Two drive wheels of a small robot vacuum turn together on this axle, and a bevel gear between them drives it. Positions are along the axle from its middle.

- Bearings: plain plastic slots 2.2 mm wide, in walls at ±8.4 mm, 1.35 mm thick where the axle runs.
- Wheels: blind bores of 1.92 mm, from 9.35 mm out to a floor at 14.2 mm on each side. The floor must set the wheel's place.
- Bevel gear: through bore of 2.42 mm, from 2.38 to 7.65 mm on one side. It goes on from that end and needs a positive stop at 2.38 mm.
- Speed 184 rpm. Torque is 18 N·mm in normal running and 95 N·mm for a few seconds if a wheel jams.
- Weight of about 1.3 N on each wheel, at 13 mm.
- Damp floors, dust and hair.
- Needed: 200,000 a year, at the lowest cost.

With all the torque going to one jammed wheel, a 2 mm shaft sees 16 × 95 / (π × 2³) = 60 MPa in shear, which soft steel carries easily. So 2 mm is enough for bearings and wheel seats, and the steps exist only to locate parts.

The axle is 28.4 mm long, so each wheel stops when its bore's floor meets the shaft's end. A collar 3.6 mm across and 1 mm wide ends at 2.38 mm and stops the gear. The gear's seat is 2.5 mm thick, 0.08 mm over its bore. The gear therefore slides freely over the 2 mm end and grips only on its own seat.

Smooth seats would not be enough. The wheels and the gear are acetal, whose grip relaxes to about 15 MPa. At a friction of 0.15 a wheel would then hold π × 2² × 4.85 / 2 × 15 × 0.15 = 69 N·mm, against 95 in a jam, and the gear would have little to spare. So all three seats have a fine straight knurl, rolled on after heading: 2.1 mm over its crests from 10 to 13.8 mm on each side, and 2.6 mm from 2.7 to 7 mm under the gear. If the 20 ridges in a wheel bite only 0.05 mm deep, they bear on 20 × 0.05 × 3.8 = 3.8 mm² of acetal, 1 mm from the axle's middle. At 60 MPa, about where acetal yields, that holds 228 N·mm; the gear's 25 ridges hold about 400. In the knurl's grooves a wheel seat is 1.9 mm thick, and a jam gives 16 × 95 / (π × 1.9³) = 71 MPa there, which the steel still carries easily. The gear's bore still clears the knurl on the end.

The seat ends at 7.35 mm, short of the bearing wall, with a small cone to lead the gear on. Cold heading forms both the collar and the steps from wire without chips, which suits this volume far better than turning. Nickel plating guards against damp.

The part in CadQuery (millimetres):

```python
"""Drive axle."""

import math
import cadquery as cq

TURRET_WALL = 1.3
SEAT_D = 2.5
CHEEK_X = 8.4  # the two walls that carry the axle
AXLE_L = 28.4
COLLAR_D = 3.6
COLLAR_W = 1
SHAFT_D = 2
THRUST_GAP = 0.05  # behind the bevel gear, which its mesh pushes toward the bearing wall
MODULE = 0.5
BEVEL_TEETH = 14
BEVEL_TOE = 0.68
KNURL_H = 0.05  # the ridges rise so far over the seat, and the grooves go as deep
KNURLS = [(SHAFT_D, -13.8, -10), (SEAT_D, 2.7, 7), (SHAFT_D, 10, 13.8)]  # seat's diameter, from, to
CROWN_TOE_X, CROWN_END_X = BEVEL_TOE * MODULE * BEVEL_TEETH / 2, CHEEK_X - TURRET_WALL / 2 - 0.05 - THRUST_GAP


def stepped(start, *steps):
    """The profile (radius, z) of a shaft from its steps (diameter, end). Its ends are chamfered, and so are the small steps, which gears pass over."""
    profile, z = [(0, start), (steps[0][0] / 2 - 0.2, start)], start + 0.2
    for (d, end), (after, _) in zip(steps, (*steps[1:], (steps[-1][0] - 0.4, 0))):
        cone = (d - after) / 2 if 0 < d - after <= 0.5 else 0
        profile += [(d / 2, z), (d / 2, end - cone)]
        z = end
    return [*profile, (after / 2, z), (0, z)]


def knurl(body, d, z0, z1):
    """A fine straight knurl, rolled into a seat from z0 to z1; it keeps wheels and gear from slipping in a jam."""
    count, core, points = round(10 * d), d / 2 - 2 * KNURL_H, []  # ridges 0.31 apart
    for k in range(2 * count):
        r, angle = d / 2 + (-KNURL_H if k % 2 else KNURL_H), math.pi * k / count
        points.append((r * math.cos(angle), r * math.sin(angle)))
    plane = cq.Workplane("XY", origin=(0, 0, z0))
    groove = plane.circle(d).circle(core).extrude(z1 - z0)
    ridges = plane.polyline(points).close().extrude(z1 - z0)
    return body.cut(groove).union(ridges)


AXLE_PROFILE = stepped(-AXLE_L / 2, (SHAFT_D, CROWN_TOE_X - COLLAR_W), (COLLAR_D, CROWN_TOE_X), (SEAT_D, CROWN_END_X - 0.3), (SHAFT_D, AXLE_L / 2))

axle = cq.Workplane("XZ").polyline(AXLE_PROFILE).close().revolve(360, (0, 0), (0, 1))
for seat in KNURLS:
    axle = knurl(axle, *seat)

result = axle
```
